Between a gear motor and the aft wall of a pool boat's dry hull, this part carries a crankshaft; two a year. Distances run aft from the gearbox's face. The gearbox is 42 mm across, with a 25 mm boss 2.5 high and four M4 threads on a 35 circle. A 2.28 mm wall lies at 34.5 mm, with a 24.2 mm hole and matching 4.3 mm screw holes; the screws come from the wet side, each with an M4 bonded seal under its head.

The shaft has a 15 mm seat ending at a shoulder at 9 mm, and a 10 mm journal from a shoulder at 26.5 mm. Between them it is 20 mm thick, with a set screw to reach and a magnet to sense, both at 15 mm. The crank pulls sideways at 64.5 mm, with 250 N running and 350 N at worst. Water stands behind the wall, and the gearbox may take no side load.

Both bearings sit in one piece, so the gearbox gives only torque. A 6802 at 4 to 9 mm and a 6900 at 26.5 to 32.5 mm are 23 mm apart between centres. At 350 N the aft one carries 350 × 58/23 = 880 N, under its static rating of about 1270 N. It has 0.5 mm to float; a wave washer on the gearbox's boss holds the fore one.

I turn the housing from 6061, 44 mm across. The gearbox's pilot and both bearing seats are bored in one chucking, so they share an axis. Four long screws clamp wall, housing and gearbox metal to metal.

A 24 mm nose passes through the wall and holds a 10 × 19 × 7 lip seal. A groove round its foot takes a 1.5 mm O-ring against the wall. At 15 mm, an M5 hole takes the sensor, and a 9 mm hole opposite lets a key reach the set screw. Anodising protects the wet nose.

CAD program (build123d, mm):

```python
"""Bearing housing. The crank's pull goes through two ball bearings into the bulkhead, so the gearbox gives only torque."""

from math import cos, radians, sin
from build123d import *

SIDES = (-1, 1)
UP = (Align.CENTER, Align.CENTER, Align.MIN)
LEAD_IN = 0.5
SEALED_HOLE = 4.3
MOTOR_PCD = 35
HOUSING_D = 44
HOUSING_LONG = 34.5
NOSE_D = 24
NOSE_LONG = 10
PILOT_BORE, PILOT_DEEP, MID_BORE, THROAT_D, ACCESS_D = 25.05, 3, 22.5, 17, 9
NOSE_GROOVE_W = 2
NOSE_GROOVE_DEEP = 1.15
FORE_BEARING, FORE_BEARING_Z = (15, 24, 5), 4  # 6802: bore, outside, width
AFT_BEARING, AFT_BEARING_Z, AFT_FLOAT = (10, 22, 6), 26.5, 0.5  # 6900; it floats in its seat
LIP_SEAL_D, LIP_SEAL_W = 19, 7  # DIN 3760
SET_SCREW_Z = 15
HALL_THREAD = 5


def polar(r, angle):
    return r * cos(radians(angle)), r * sin(radians(angle))


MOTOR_SPOTS = [polar(MOTOR_PCD / 2, 45 + 90 * k) for k in range(4)]
SOCKET_SIDES = [Pos(0, 0, SET_SCREW_Z) * Rot(0, s * 90, 0) for s in SIDES]  # z out across a drive's axis, toward -x and +x


def housing_bore():
    """Diameter and z, from the gearbox's pilot through both bearings' seats to the throat."""
    fore, aft, shoulder, end = FORE_BEARING[1], AFT_BEARING[1], FORE_BEARING_Z + FORE_BEARING[2], AFT_BEARING_Z + AFT_BEARING[2] + AFT_FLOAT
    return [(PILOT_BORE + 2 * LEAD_IN, 0), (PILOT_BORE, LEAD_IN), (PILOT_BORE, PILOT_DEEP), (fore, PILOT_DEEP + LEAD_IN), (fore, shoulder), (MID_BORE, shoulder),
            (MID_BORE, AFT_BEARING_Z - 2 * LEAD_IN), (aft, AFT_BEARING_Z - LEAD_IN), (aft, end), (THROAT_D, end), (THROAT_D, HOUSING_LONG + NOSE_LONG - LIP_SEAL_W)]


end = HOUSING_LONG + NOSE_LONG
seal = [(LIP_SEAL_D, end - LIP_SEAL_W), (LIP_SEAL_D, end - LEAD_IN), (LIP_SEAL_D + 2 * LEAD_IN, end)]
outside = [(NOSE_D - 2 * LEAD_IN, end), (NOSE_D, end - LEAD_IN), (NOSE_D, HOUSING_LONG), (HOUSING_D, HOUSING_LONG), (HOUSING_D, 0)]
with BuildPart() as housing:
    with BuildSketch(Plane.XZ):
        Polygon(*[(d / 2, z) for d, z in housing_bore() + seal + outside], align=None)
    revolve(axis=Axis.Z)
    with BuildSketch(Plane.XY.offset(HOUSING_LONG)):
        Circle(NOSE_D / 2 + NOSE_GROOVE_W)
        Circle(NOSE_D / 2, mode=Mode.SUBTRACT)
    extrude(amount=-NOSE_GROOVE_DEEP, mode=Mode.SUBTRACT)
    with Locations(*MOTOR_SPOTS):
        Hole(SEALED_HOLE / 2)
    for side, d in zip(SOCKET_SIDES, (HALL_THREAD, ACCESS_D)):  # M5 for the Hall switch; a way to the set screw
        with Locations(side):
            Cylinder(d / 2, HOUSING_D, align=UP, mode=Mode.SUBTRACT)

result = housing.part
```
